This housing carries every other part of a door lock cylinder with a key outside and a thumbturn inside. x runs along the axis from the cam's middle, positive to the key end; depths are below the axis.

- Passes a lock opening made for the DIN 18252 profile; the cylinder itself has a 17 mm head and a 10 mm web, round-footed, 33 mm high. Ends at x = 30 and −40. M5 screw at x = 0, depth 19.
- Cam: Ø16.5, 8.2 wide, lug radius 15; a 0.76 clip each side.
- Plug and spindle: Ø12.95, flanges Ø14. Shoulders at x = 28.85 and −38.85; the spindle presses in 1.9.
- Five pin stacks, Ø2.85, at x = 26.5, 22.7, 18.9, 15.1 and 11.3. Their Ø3.05 press-in caps have Ø3.6 heads seated at depth 15.
- Two full-length steel strips, together 4 thick, at depths 15.5 to 24; Ø4.025 press pins at x = 18 and −27, depth 19.5.
- 2 kN pull between halves; 100,000 a year.

The lock's opening is one constant section, so I saw the body from extruded free-cutting brass profile and machine only the openings. Nickel plating finishes the outside.

The 13 mm bore gives both journals 0.05 mm of play. The recesses are 14.3 mm across. The key end's is 1.2 mm deep; the other is 3.05 mm deep, so that the spindle's shoulder stops after its 1.9 mm push.

The cam gap is 10 mm wide, 0.28 mm more than cam and clips, and ends 15.3 mm below the axis to clear the lug. A 4.2 mm slot from the foot up to depth 15 takes the strips and leaves two cheeks of 2.9 mm. These hold the M5 thread and grip the cross pins.

I drill the 3 mm pin chambers through the slot's floor. They need no openings in the outer profile, and the strips cover their caps.

The part in OpenSCAD (millimetres):

```openscad
// Body. The chambers are drilled through the slot's floor, and the strips cover their caps.

$fn = 96;

HEAD_D = 17;
WEB_W = 10;
HEIGHT = 33;
FOOT = HEIGHT - HEAD_D / 2;
KEY_SIDE = 30;
KNOB_SIDE = 40;
LENGTH = KEY_SIDE + KNOB_SIDE;
FIX_D = 5;
FIX_Y = -19;
FIX_SINK = 6;
GAP_W = 10;
GAP_Y = -15.3;
SLOT_W = 4.2;
SLOT_Y = -15;
BORE_D = 13;
RECESS_D = 14.3;
RECESS = 1.2;  // depth of the seat for the plug's head
PUSH = 1.9;  // the spindle's travel when the thumbturn is pressed
CROSS_D = 4;
CROSS_AT = [for (x = [-27, 18]) [x, -19.5]];  // pressed in from opposite sides
SEAT = RECESS - 0.05;
CODE = "BDACB";  // one letter for each pin stack, from the key end inward
FIRST_PIN = 26.5;
PIN_PITCH = 3.8;
PIN_X = [for (i = [0 : len(CODE) - 1]) FIRST_PIN - i * PIN_PITCH];
CHAMBER_D = 3;
EPS = 0.01;

// Stands its children square to the plug's axis at x.
module across(x) {
    translate([x, 0, 0]) rotate([90, 0, 90]) children();
}

module profile() {
    circle(d = HEAD_D);
    hull() {
        circle(d = WEB_W);
        translate([-(FOOT - WEB_W / 2), 0]) circle(d = WEB_W);
    }
}

module bore() {
    across(-KNOB_SIDE - EPS) cylinder(d = BORE_D, h = LENGTH + 2 * EPS);
    across(KEY_SIDE - RECESS) cylinder(d = RECESS_D, h = RECESS + EPS);
    across(-KNOB_SIDE - EPS) cylinder(d = RECESS_D, h = SEAT + PUSH + EPS);
}

module gap() {
    translate([-GAP_W / 2, GAP_Y, -HEIGHT / 2]) cube([GAP_W, HEIGHT, HEIGHT]);
}

module slot() {
    translate([-LENGTH, SLOT_Y - HEIGHT, -SLOT_W / 2]) cube([2 * LENGTH, HEIGHT, SLOT_W]);
}

// fixing hole, countersunk at 90 degrees on both sides
module fixing() {
    translate([0, FIX_Y, 0]) {
        cylinder(d = FIX_D, h = HEIGHT, center = true);
        for (side = [0, 1])
            mirror([0, 0, side])
                translate([0, 0, WEB_W / 2 - FIX_SINK / 2])
                    cylinder(r1 = 0, r2 = FIX_SINK / 2 + EPS, h = FIX_SINK / 2 + EPS);
    }
}

module cross_holes() {
    for (p = CROSS_AT)
        translate(p) cylinder(d = CROSS_D, h = HEIGHT, center = true);
}

// pin chambers
module chambers() {
    for (x = PIN_X)
        translate([x, 0, 0]) rotate([90, 0, 0]) cylinder(d = CHAMBER_D, h = -SLOT_Y + EPS);
}

difference() {
    across(-KNOB_SIDE) linear_extrude(LENGTH) profile();
    bore();
    gap();
    slot();
    fixing();
    cross_holes();
    chambers();
}
```
